A guitar pickup sits in a pocket in the wooden body, and the gap round it needs a neat surround. That surround is yours.

Take the pickup's centre as datum, x along the strings, heights from the body's face. The pocket is 30 mm in x and 70 mm in y. The pickup's shell is 28 x 68 mm with 4.5 mm corners; it slides vertically, with its top between 5.5 and 7.5 mm, and must never bind. The lowest string passes at 11.2 mm.

The bridge cover begins at x = -23 mm, and a control plate lies beyond y = -45.2 mm and, past y = -35 mm, also beyond x = 19.7 mm. The picking hand brushes the surround, so it wants soft edges and a bright finish that stands sweat. It carries no pickup load. We build 3,000 guitars a year.

With no load but a brushing hand, a plastic moulding is enough. ABS takes chrome plating well, and 3,000 a year justifies a mould.

The frame is 38 x 89 mm, so it covers the pocket with 4 mm to spare along the strings and 9.5 mm at each end, and stays inside both neighbours. At 5 mm high it remains below the pickup's top even when that is fully lowered. The window leaves 0.75 mm round the shell.

Walls and top are 1.5 mm, hollow beneath, which keeps the moulding even. The longer ends make room for one screw each, 40.5 mm from the centre and beyond the pocket. Bosses there stand on the wood, so tightening a screw does not bend the top. The outer top edge is rounded to 1.2 mm for the hand, and the sides have draft.

The model, in FreeCAD:

```python
"""Pickup frame. Screwed to the face, where it hides the pocket; the pickup rises and sinks in its window."""

import math

import FreeCAD as App
import Part
from FreeCAD import Vector

PAN_SCREW = (2.2, 13, 2.8, 1.6, 11.5)
FRAME_W, FRAME_L, FRAME_R, FRAME_H, FRAME_WALL, FRAME_HOLES = 38, 89, 5, 5, 1.5, [(0, 40.5), (0, -40.5)]
CAP_W = 28
CAP_L = 68
CAP_R = 4.5
CAP_PLAY = 0.75


def rounded(width, length, radius, height, taper):
    """Block with round corners that narrows upwards by taper degrees a side."""
    inset = height * math.tan(math.radians(taper))
    x, y = width / 2 - radius, length / 2 - radius
    a, b = width / 2, length / 2

    across = Part.makePolygon([
        Vector(-a, -y, 0),
        Vector(a, -y, 0),
        Vector(a - inset, -y, height),
        Vector(-a + inset, -y, height),
        Vector(-a, -y, 0),
    ])
    along = Part.makePolygon([
        Vector(-x, -b, 0),
        Vector(-x, b, 0),
        Vector(-x, b - inset, height),
        Vector(-x, -b + inset, height),
        Vector(-x, -b, 0),
    ])
    body = Part.Face(across).extrude(Vector(0, 2 * y, 0))
    parts = [Part.Face(along).extrude(Vector(2 * x, 0, 0))]

    corner = Part.makeCone(radius, radius - inset, height, Vector(0, 0, 0), Vector(0, 0, 1), 90)
    for cx, cy, angle in [(x, y, 0), (-x, y, 90), (-x, -y, 180), (x, -y, 270)]:
        turned = corner.rotated(Vector(0, 0, 0), Vector(0, 0, 1), angle)
        parts.append(turned.translated(Vector(cx, cy, 0)))
    return body.multiFuse(parts).removeSplitter()


def edges_at(shape, z):
    return [e for e in shape.Edges if all(abs(v.Z - z) < 1e-5 for v in e.Vertexes)]


def at_holes(solid):
    return [solid.translated(Vector(x, y, 0)) for x, y in FRAME_HOLES]


under = FRAME_H - FRAME_WALL

frame = rounded(FRAME_W, FRAME_L, FRAME_R, FRAME_H, 0.6)
frame = frame.makeFillet(1.2, edges_at(frame, FRAME_H))

pocket = rounded(FRAME_W - 2 * FRAME_WALL, FRAME_L - 2 * FRAME_WALL, FRAME_R - FRAME_WALL, under, 0.6)
frame = frame.cut(pocket)
frame = frame.makeFillet(0.5, edges_at(frame, under))

window = rounded(CAP_W + 2 * CAP_PLAY, CAP_L + 2 * CAP_PLAY, CAP_R + CAP_PLAY, FRAME_WALL, 1)
frame = frame.cut(window.translated(Vector(0, 0, under)))

# bosses stand on the wood
frame = frame.multiFuse(at_holes(Part.makeCone(2.9, 3, under))).removeSplitter()
for hole in at_holes(Part.makeCone(PAN_SCREW[2] / 2 + 0.05, PAN_SCREW[2] / 2, FRAME_H)):
    frame = frame.cut(hole)

result = frame.removeSplitter()
Part.show(result)
```
